Background: a spraying drone's rotor stands at the end of an arm, and this part spans from the hinge to the motor's housing.

Requirements, measured along the arm from the floor of the inner socket:
- Inner socket: bore 28.15 mm, 54 deep, with an upright M3 cross screw at 34.
- Outer socket: bore 28.15, 32 deep, its floor at 468, with an M3 cross screw at 450.
- Rotor axis at 512. Seen from the outer end, it and the outer screw lean 3° anticlockwise from the inner screw.
- A 7 mm loom and a 1.6 mm lead run through the arm beside both screws.
- Rotor lift of 60 N in use and 118 N as proof; a hand may push down with 100 N.
- Outdoors, in spray chemicals.
- 600 a year.

The worst section is the inner socket's mouth, 458 mm from the rotor. A 28 x 0.8 tube has a section modulus of 452 mm³, so the proof load gives 118 x 458 / 452 = 120 MPa. 6061-T6 yields at 276. At 60 N the end rises about 4.4 mm.

The outside fills the 28.15 bores with 0.15 left for adhesive, and the 26.4 mm bore lets the leads pass to one side of the screws. Standard tube needs only sawing to 468, so that it reaches both socket floors, then cross-drilling and anodising.

Two 3.3 mm holes go right across, at 34 and 450. A jig turns the second by 3° for the motor's lean. The screws alone don't hold that angle: M3 has 0.15 mm of play each way in a 3.3 mm hole, which at 14 mm radius is 0.6° at each end, so the lean could be out by 1.2°, and by more with the play in the sockets' own holes. A fixture must therefore hold the two sockets 3° apart while the adhesive sets; then nobody has to measure an angle at assembly. The screws also hold the arm if the adhesive fails.

The part in OpenSCAD (millimetres):

```openscad
/*
Arm tube CCW, for a rotor that turns counter-clockwise.

The tube runs along z from the inner socket's floor at z = 0; the upright inner screw lies along x.
ARM_REACH and the SLEEVE sizes count outward from the hinge pin, 2 mm beyond that floor, and the NECK sizes inward from the rotor axis.
*/

$fn = 96;

TUBE_HOLE = 3.3;  // for M3 across a tube
ARM_REACH = 510;
ARM_D = 28;
ARM_WALL = 0.8;
SLEEVE_FLOOR = -2;
SLEEVE_SCREW_X = 32;
ROLL = 3;  // each motor leans to help its own yaw torque
NECK_FLOOR = 44;
NECK_SCREW_X = 62;
ARM_L = ARM_REACH - NECK_FLOOR - SLEEVE_FLOOR;

eps = 0.01;

// [height, angle, size]
function arm_holes(roll) = [
    [SLEEVE_SCREW_X - SLEEVE_FLOOR, 0, TUBE_HOLE],
    [ARM_REACH - NECK_SCREW_X - SLEEVE_FLOOR, roll, TUBE_HOLE]
];

module tube(diameter, bore, length, holes) {
    difference() {
        cylinder(d = diameter, h = length);
        translate([0, 0, -eps])
            cylinder(d = bore, h = length + 2 * eps);
        for (hole = holes)
            translate([0, 0, hole[0]])
                rotate([0, 90, hole[1]])
                    cylinder(d = hole[2], h = 2 * diameter, center = true);
    }
}

tube(ARM_D, ARM_D - 2 * ARM_WALL, ARM_L, arm_holes(ROLL));
```
